A two-blade helicopter tail rotor of 1,240 mm diameter turns at 3,100 rpm and gives up to 742 N of thrust. Each blade has a 100 mm chord and starts 183 mm from the rotor's axis, where two flat straps 12 mm apart hold it with three fitted bolts of 9 mm shank at 201, 223 and 245 mm, on the pitch axis at 29 % of the chord; a solid filler is bonded inside the root, and an 8 mm cap closes the tip. It runs outdoors in light rain, the two blades of a rotor must match closely, and 20 are needed a year.

A blade with the same section from root to tip can be extruded, which makes every length alike and spares the moulds and hand work of a laminate. 6063-T6 suits a thin hollow section.

The profile is a symmetric aerofoil, 12 mm thick. Between 19.5 and 42.5 % of the chord both faces are flat, so the straps bear on lands and not on a curve. Inside, a 22 × 8.2 mm cell takes the root filler, and a second cell behind it removes metal from the rear, which brings the centre of mass forward from about 47 to 43 % of the chord. That is still 14 mm behind the pitch axis, which favours flutter: before it flies, the rotor must be run on a guarded stand up to full speed and through its whole range of pitch.

The blade is 429 mm long and weighs about 0.6 kg, so it pulls with roughly 25 kN. Over some 450 mm² left at a bolt hole this is about 55 MPa, before bending.

It is sawn from the extrusion. The three 9 mm holes are reamed together with the straps once the filler is in, so that all bolts share the load; then it is painted.

CAD program (CadQuery, mm):

```python
"""Tail blade."""

import math
import cadquery as cq

SHANK = {8: 9, 12: 13, 16: 17}  # reamed H7 for the shanks of fitted bolts, DIN 609

RADIUS = 620
CHORD = 100
THICK = 12  # over the flat lands of the blade
SKIN = 1.6
SPAR = (22, 8.2)  # width and height of the spar's cell
LANDS = (0.195, 0.425)  # where the flat lands begin and end, as shares of the chord
CELL = (0.415, 0.74)  # corners of the rear cell, as shares of the chord
ROOT = 183
BLADE_BOLTS = (8, (201, 223, 245))  # size, places
PITCH_AXIS, TIP_CAP = 0.29, 8


def aerofoil_point(share):
    """Symmetric NACA four-digit section with a blunt trailing edge; X points to the leading edge."""
    half = 5 * 1.045 * THICK * (0.2969 * math.sqrt(share) - 0.126 * share - 0.3516 * share**2 + 0.2843 * share**3 - 0.1015 * share**4)
    return (PITCH_AXIS - share) * CHORD, half + SKIN / 3 * share**4


def under(points):
    return [(x, -y) for x, y in points]


lands = [(aerofoil_point(share)[0], THICK / 2) for share in LANDS]
nose = [aerofoil_point(share) for share in (0.012, 0.035, 0.07, 0.13)] + lands[:1]
rear = lands[1:] + [aerofoil_point(share) for share in (0.55, 0.7, 0.85, 1)]
low_nose, low_rear = under(nose), under(rear)

length = RADIUS - TIP_CAP - ROOT
root_plane = cq.Plane.XY(origin=(0, 0, ROOT))

blade = (
    cq.Workplane(root_plane)
    .moveTo(*low_nose[0])
    .threePointArc(aerofoil_point(0), nose[0])
    .threePointArc(nose[1], nose[2])
    .threePointArc(nose[3], nose[4])
    .lineTo(*rear[0])
    .threePointArc(rear[1], rear[2])
    .threePointArc(rear[3], rear[4])
    .lineTo(*low_rear[4])
    .threePointArc(low_rear[3], low_rear[2])
    .threePointArc(low_rear[1], low_rear[0])
    .lineTo(*low_nose[4])
    .threePointArc(low_nose[3], low_nose[2])
    .threePointArc(low_nose[1], low_nose[0])
    .close()
    .extrude(length)
)

spar_cell = cq.Sketch().rect(*SPAR).vertices().fillet(1)

top = [(x, y - SKIN - 0.1) for x, y in map(aerofoil_point, CELL)]
rear_cell = cq.Sketch().polygon([*top, *under(top[::-1]), top[0]]).vertices().fillet(1)

cells = cq.Workplane(root_plane).placeSketch(spar_cell, rear_cell).extrude(length)

size, places = BLADE_BOLTS
bolt_holes = (
    cq.Workplane("XZ")
    .pushPoints([(0, s) for s in places])
    .circle(SHANK[size] / 2)
    .extrude(THICK, both=True)
)

result = blade.cut(cells).cut(bolt_holes)
```
